This is the upright of a hand-guided jib that lifts 500 kg sheets indoors. Heights are from its foot, which stands on a base plate.

- Two 20 mm hinge plates are welded to it, with their top faces at 2,658 and 3,269 mm. The upper one is flush with the column's top.
- The hinge axis is parallel to the column's axis and 240 mm from it.
- The boom's root turns about the hinge axis. Keep 91 mm from that axis everywhere, and 115 mm at 16° or more from the line joining the two axes.
- Load: 6.8 kN down and a bending moment of 21 kNm, of which the sheet causes 17.
- The sheet may tilt the top by at most 5 mrad.
- Mass: at most 250 kg.
- An air regulator's bracket is held to a flat face by two M6 screws, 36 mm apart on a level line at 1,407 mm.
- 120 a year.

Tilt decides the section, so I want the material far from the axis. A square tube gives that, with flat faces for the welds and the bracket. At 220 × 220 × 10 mm it has about 5.9 × 10⁷ mm⁴. The sheet's 17 kNm over 2.9 m then tilts it 4 mrad.

Bent across its corners, the weakest way, it sees 21 kNm / 400 cm³ = 53 MPa. S355 has ample reserve. The tube weighs about 209 kg.

It is bought as hollow section and sawn to 3,269 mm, so the upper hinge plate ends flush with it. The 20 mm outside corners are the tube's own. The only machining is two M6 holes through one wall, 36 mm apart at 1,407 mm. The 10 mm wall is thick enough to carry the threads, so no nuts are needed inside a closed tube.

CAD program (OpenSCAD, mm):

```openscad
// Column.

$fn = 96;

BASE_T = 25;
HEIGHT = 3300;
COLUMN = 220;
COLUMN_WALL = 10;
COLUMN_R = 20;
COLUMN_CAP_T = 6;
COLUMN_TOP = HEIGHT - COLUMN_CAP_T;
REGULATOR_Z = 1400;
BRACKET_HOLES = 36;
BRACKET_HOLE_Z = 32;
eps = 0.1;

module bore(d, z0, z1) {
    translate([0, 0, z0 - eps])
        cylinder(d = d, h = z1 - z0 + 2 * eps);
}

module rounded_square(side, r) {
    offset(r = r)
        square(side - 2 * r, center = true);
}

module square_tube(side, wall, r) {
    difference() {
        rounded_square(side, r);
        rounded_square(side - 2 * wall, r - wall);
    }
}

BRACKET_TAPS = [for (s = [-1, 1]) [-COLUMN / 2, s * BRACKET_HOLES / 2, REGULATOR_Z + BRACKET_HOLE_Z - BASE_T]];

module column() {
    difference() {
        linear_extrude(height = COLUMN_TOP - BASE_T)
            square_tube(COLUMN, COLUMN_WALL, COLUMN_R);
        for (at = BRACKET_TAPS)
            translate(at)
                rotate([0, -90, 0])
                    bore(6, -COLUMN_WALL, 0);
    }
}

column();
```
